Twelve coils at the rear of a motor's stator must be joined into three phases and a star point, and something has to lead the wires and keep them apart. It lies on an insulator 79.4 mm across, whose rim has three notches, 3 mm wide and 2 mm deep, at 15, 135 and 225°. The coils lie between radii 28.4 and 37.1 mm, one every 30°, and each has two ends to bring up. Sleeved jumpers are 0.9 mm thick. Three 1.5 mm phase leads drop from a hole above the 90° position and must be held there. A 6 x 2 x 2 mm temperature sensor needs protective separation from the winding. The housing is 80.5 mm wide and leaves 12 mm of height outside a 42 mm hub, but only 7 mm under the head of an earth screw at 165°, 32 mm from the axis. Temperature is 130 to 140 °C; 20,000 a year.

Wires at 140 °C in narrow channels call for a moulded ring in PPS-GF40, which insulates and stays stiff when hot.

Four grooves, 1.2 mm wide and 2.5 mm deep, run between 1 mm walls: one for each phase and the outermost for the star point. The walls keep the jumpers of different phases apart. Twenty-four 1.1 mm holes in the 1.5 mm floor bring each coil end up in its own groove.

At 90° a comb stands 9 mm high. Its three slots are 1.4 mm wide, so they grip the 1.5 mm leads.

The sensor sits at 0° in a well with a closed floor, walls over 1.2 mm thick round the sensor and a rim 9 mm up, which separates it from the winding by solid plastic and a long way through air. The well interrupts the star groove, which is used only on the far side. Three lugs enter the insulator's notches. The mould parts at the flat underside.

The model, in FreeCAD:

```python
"""Wiring ring."""

import math
import FreeCAD as App
import Part
from FreeCAD import Vector

TEETH = 12
COIL_OUT = 37.1
NOTCH_ANGLES, NOTCH_W, NOTCH_DEPTH = (15, 135, 225), 3, 2  # clock the wiring ring
WIRING_D, WIRING_T = 78, 1.5
GROOVE_R, GROOVE_W, GROOVE_WALL, GROOVE_H = 28.6, 1.2, 1, 2.5
GROOVES = [GROOVE_R + k * (GROOVE_W + GROOVE_WALL) for k in range(4)]
FIRST_TEETH, COIL_END_ANGLE = (2, 3, 4), 5  # of U, V and W, nearest the hole that the phase leads drop from
COMB_Y, COMB_T, COMB_H, COMB_SLOTS, COMB_SLOT_W, COMB_FLOOR = 37, 2, 9, (3, 0, -3), 1.4, 6.5  # grips the phase leads
SENSOR_L, SENSOR_T, SENSOR_R = 6, 2, 36.1
WELL_H, WELL_WALL, WELL_PLAY = 9, 1.3, 0.2  # the sensor's closed well is its protective separation, EN 61800-5-1: 1.2 solid, 7 through air


def lean(depth, angle):
    return depth * math.tan(math.radians(angle))


def polar(r, angle):
    return r * math.cos(math.radians(angle)), r * math.sin(math.radians(angle))


TOOTH_PITCH = 360 / TEETH
PHASE_TEETH = [[first - 3 * k for k in range(TEETH // 3)] for first in FIRST_TEETH]
COIL_ENDS = [  # where each coil's start and finish rise through the wiring ring: radius and angle
    [((r, tooth * TOOTH_PITCH + COIL_END_ANGLE), (GROOVES[-1] if tooth == teeth[-1] else r, tooth * TOOTH_PITCH - COIL_END_ANGLE)) for tooth in teeth]
    for r, teeth in zip(GROOVES, PHASE_TEETH)]


def half_section(*corners):
    """An outline of corners (r, z), to be revolved about the axis."""
    points = [Vector(r, 0, z) for r, z in corners]
    return Part.Face(Part.makePolygon(points + points[:1]))


def patch(x0, x1, y0, y1, radius, z):
    """A rounded rectangle at height z."""
    centres = [(x1 - radius, y1 - radius), (x0 + radius, y1 - radius), (x0 + radius, y0 + radius), (x1 - radius, y0 + radius)]
    arcs = [Part.makeCircle(radius, Vector(x, y, z), Vector(0, 0, 1), 90 * k, 90 * k + 90) for k, (x, y) in enumerate(centres)]
    lines = [Part.makeLine(a.Vertexes[-1].Point, b.Vertexes[0].Point) for a, b in zip(arcs, arcs[1:] + arcs[:1])]
    return Part.Wire([edge for pair in zip(arcs, lines) for edge in pair])


def drafted(x0, x1, y0, y1, radius, start, end, angle):
    """A rounded rectangle drawn out from z = start to z = end, narrowing by the draft angle."""
    inset = lean(abs(end - start), angle)
    return Part.makeLoft([
        patch(x0, x1, y0, y1, radius, start),
        patch(x0 + inset, x1 - inset, y0 + inset, y1 - inset, radius - inset, end)], True, True)


bore, top, taper = GROOVES[0] - GROOVE_W / 2 - GROOVE_WALL, WIRING_T + GROOVE_H, lean(GROOVE_H, 1)
walls = [c for k in range(len(GROOVES) + 1) for r in [bore + k * (GROOVE_W + GROOVE_WALL)]
         for c in ((r, WIRING_T), (r + taper, top), (r + GROOVE_WALL - taper, top), (r + GROOVE_WALL, WIRING_T))]
across, along = SENSOR_T / 2 + WELL_PLAY, SENSOR_L / 2 + WELL_PLAY
section = half_section((bore, 0), *walls, (WIRING_D / 2 - taper, WIRING_T), (WIRING_D / 2, 0))
ring = section.revolve(Vector(0, 0, 0), Vector(0, 0, 1), 360)

notch = drafted(COIL_OUT + 0.3, WIRING_D / 2 - 0.1, 0.1 - NOTCH_W / 2, NOTCH_W / 2 - 0.1, 0.4, 0, 0.2 - NOTCH_DEPTH, 1)
ring = ring.multiFuse([notch.rotated(Vector(0, 0, 0), Vector(0, 0, 1), angle) for angle in NOTCH_ANGLES]).removeSplitter()

# Well of the sensor, shut toward the winding
well = drafted(SENSOR_R - across - WELL_WALL, SENSOR_R + across + WELL_WALL, -along - WELL_WALL, along + WELL_WALL, 1.5, WIRING_T, WELL_H, 0.6)
ring = ring.fuse(well).removeSplitter()
flare = lean(WELL_H - WIRING_T, 0.6)
pocket = drafted(SENSOR_R - across - flare, SENSOR_R + across + flare, -along - flare, along + flare, 0.6, WELL_H, WIRING_T, 0.6)
ring = ring.cut(pocket).removeSplitter()

# Comb for the phase leads
reach = max(COMB_SLOTS) + COMB_SLOT_W / 2 + 1.6
comb = drafted(-reach, reach, COMB_Y - COMB_T / 2, COMB_Y + COMB_T / 2, 0.5, WIRING_T, COMB_H, 1)
ring = ring.fuse(comb).removeSplitter()
slot = drafted(-COMB_SLOT_W / 2, COMB_SLOT_W / 2, -COMB_T, COMB_T, 0.3, COMB_H, COMB_FLOOR, 1)
ring = ring.cut([slot.translated(Vector(x, COMB_Y, 0)) for x in COMB_SLOTS])

holes = [Part.makeCylinder(GROOVE_W / 2 - 0.05, WIRING_T, Vector(*polar(*end), 0))
         for phase in COIL_ENDS for coil in phase for end in coil]
ring = ring.cut(holes).removeSplitter()

result = ring
Part.show(result)
```
